Three gears run behind a flat wall and need a side wall round them that keeps fingers and grinding dust out.

Measure from the large wheel's axis, along the line of centres. The wheel is 136 mm across, the idler at 90 mm is 52 mm across, and the pinion at 136 mm is 48 mm across. A screw head on the pinion reaches 44 mm behind the wall. Four more screw heads, 10 mm across and 6 mm high, lie on the wall on a 75 mm circle round the pinion's axis. Three hexagon pillars, 8 mm across flats and 45 mm long, stand on the wall: two at 98 mm along and 38 mm to either side, one at 171 mm on the line. They carry a flat sheet cover, which will be cut to your outline and joined to your part. The idler's grease nipple reaches 51 mm behind the wall, through a hole in the cover.

The line of centres rises 12° toward the pinion. The wall ends level, 72 mm above the wheel's axis. A 3 mm sheet lies on that edge, flush with the wall's back, as far as 79 mm to the pinion's side.

It carries no load beyond knocks in handling. Make 300 a year.

The outline is two arcs joined by their tangents, which is the simplest closed shape round a large and a small gear. The outer radii are 75.5 mm and 45 mm.

In 1.5 mm sheet the large end leaves 6 mm round the wheel. At the small end the four screw heads on the wall decide, not the pinion or the pillar. They reach 42.5 mm from the pinion's axis, the pillar's corner 39.6 mm, and the band's inside is at 43.5 mm. That leaves 1 mm, so this end must not be rolled tighter by more than that.

The band is 45 mm high like the pillars, so the cover rests on both, and the screw head at 44 mm stays inside. Only the idler's nipple goes through the cover.

The band alone wouldn't keep dust out everywhere. Beyond the 3 mm sheet its inside stands up to 0.7 mm above the wall's edge, for about 41 mm. I close this slit with a bead of silicone sealant, laid on the wall's edge against the band once the guard is screwed on. The bead runs 60 mm from the sheet's corner, past the point where the band bends down, because up to there the band overlaps the edge by 0.2 mm at most. Whoever takes the guard off must cut the bead, and lay a new one afterwards.

At 300 a year a drawn cover would not pay for its tool. I cut a strip of DC01, roll it at both ends and butt weld it. The seam lies in the middle of a straight run, where the edges meet flat. It is painted after welding.

CAD program (CadQuery, mm):

```python
"""Guard band."""

from math import acos, cos, degrees, radians, sin, sqrt
import cadquery as cq

SEAM_GAP = 0.2
MODULE = 2
WHEEL_TEETH = 66
IDLER_TEETH = 24
PINION_TEETH = 22
IDLER_S = MODULE * (WHEEL_TEETH + IDLER_TEETH) / 2
PINION_S = IDLER_S + MODULE * (IDLER_TEETH + PINION_TEETH) / 2
GUARD_R = 75.5
GUARD_SMALL_R = 45
GUARD_T = 1.5
GUARD_H = 45


def polar(r, angle):
    return r * cos(radians(angle)), r * sin(radians(angle))


def belt_shape(big, small, span):
    """Two circles on the x axis and the tangents between them."""
    turn = degrees(acos((big - small) / span))
    (ax, ay), (bx, by) = polar(big, turn), polar(small, turn)
    return (
        cq.Workplane("XY")
        .moveTo(ax, ay)
        .threePointArc((-big, 0), (ax, -ay))
        .lineTo(span + bx, -by)
        .threePointArc((span + small, 0), (span + bx, by))
        .close()
    )


GUARD_TURN = degrees(acos((GUARD_R - GUARD_SMALL_R) / PINION_S))  # where the straight runs leave the arcs
GUARD_RUN = sqrt(PINION_S ** 2 - (GUARD_R - GUARD_SMALL_R) ** 2)

# the butt seam
seam = (
    cq.Workplane("XY")
    .transformed(rotate=(0, 0, GUARD_TURN))
    .center(GUARD_R, -GUARD_RUN / 2)
    .rect(4 * GUARD_T, SEAM_GAP)
    .extrude(GUARD_H)
)

# from the wall, where a bead of sealant closes the slit over the top edge
band = (
    belt_shape(GUARD_R, GUARD_SMALL_R, PINION_S)
    .extrude(GUARD_H)
    .cut(belt_shape(GUARD_R - GUARD_T, GUARD_SMALL_R - GUARD_T, PINION_S).extrude(GUARD_H))
    .cut(seam)
)

result = band
```
